- Rear wall of a welding robot's base, where the cabinet's cables and the gas hose plug in.
- Datum: the base's centreline and sole; y across, z up.
- It closes a box face that spans y ±105 and z 12 to 135, with six M5 threads at y ±97, z 24, 74 and 123.
- Two heavy-duty connector housings centre on (-64, 74) and (-12, 74). Each has four M4 clearance holes on 32 x 103 mm, and an insert of 33 x 84 mm that reaches 12 mm in from the plate's outer face.
- Two M12 bulkhead fittings at (38, 60) and (68, 60), one of them spare.
- Someone may lean on a plug: 200 N up or down, 80 mm out.
- The connectors go on at the bench, but must also come off with the plate in place, when nobody can reach behind it.
- Workshop dust and spatter; 1,500 a year.

Nobody can hold a nut behind the fitted plate, so the connector screws need threads in the plate itself. That sets the thickness. In 4 mm steel an M4 thread is one diameter long. The push of 200 N x 80 mm = 16 N m, over screw rows 103 mm apart, pulls one row with only 155 N.

The plate is flat DC01, cut by laser, then tapped and powder coated with its M4 threads plugged. With no bends and no press tool, it suits 1,500 a year. Its outline follows the box face, with 9 mm corners.

The windows are 35 x 86 mm, which gives the inserts 1 mm all round. A 17 mm web remains between the two windows. The six fixing holes are 5.5 mm for M5, and the two hose fittings have 12.5 mm holes. A 12 mm hole would be too tight: an M12 x 1 thread measures up to 11.97 mm, and 0.08 mm of powder on the wall would leave only 11.84 mm. At 12.5 mm the coated hole is still 12.34 mm, which clears the thread by 0.37 mm.

The model, in OpenSCAD:

```openscad
// Connector plate, drawn flat: x is the brief's y, y is its z, and the thickness runs inward from the outer face at z = 0.

$fn = 96;

clear_5 = 5.5;
box_half = 105;
box_z = [12, 135];
plate_t = 4;
power_at = [-64, 74];
signal_at = [-12, 74];
connector_window = [35, 86];  // heavy-duty bulkhead housings of size 16B
connector_holes = grid(both(16), both(51.5));
connector_tap = 4;
hose_unions = [[38, 60], [68, 60]];  // for the gas, and a spare one
union_hole = 12.5;  // clears M12 under the powder coat
plate_taps = grid(both(97), [24, 74, 123]);

function grid(us, vs) = [for (u = us, v = vs) [u, v]];
function both(size) = [-size, size];

// A rectangle centred on the origin, with rounded corners.
module panel(size, r) {
    offset(r = r)
        square([size.x - 2 * r, size.y - 2 * r], center = true);
}

module holes(d, points) {
    for (p = points)
        translate(p)
            circle(d = d);
}

linear_extrude(height = plate_t)
    difference() {
        translate([0, (box_z[0] + box_z[1]) / 2])
            panel([2 * box_half, box_z[1] - box_z[0]], 9);

        for (centre = [power_at, signal_at])
            translate(centre) {
                panel(connector_window, 2);
                holes(connector_tap, connector_holes);
            }

        holes(clear_5, plate_taps);
        holes(union_hole, hose_unions);
    }
```
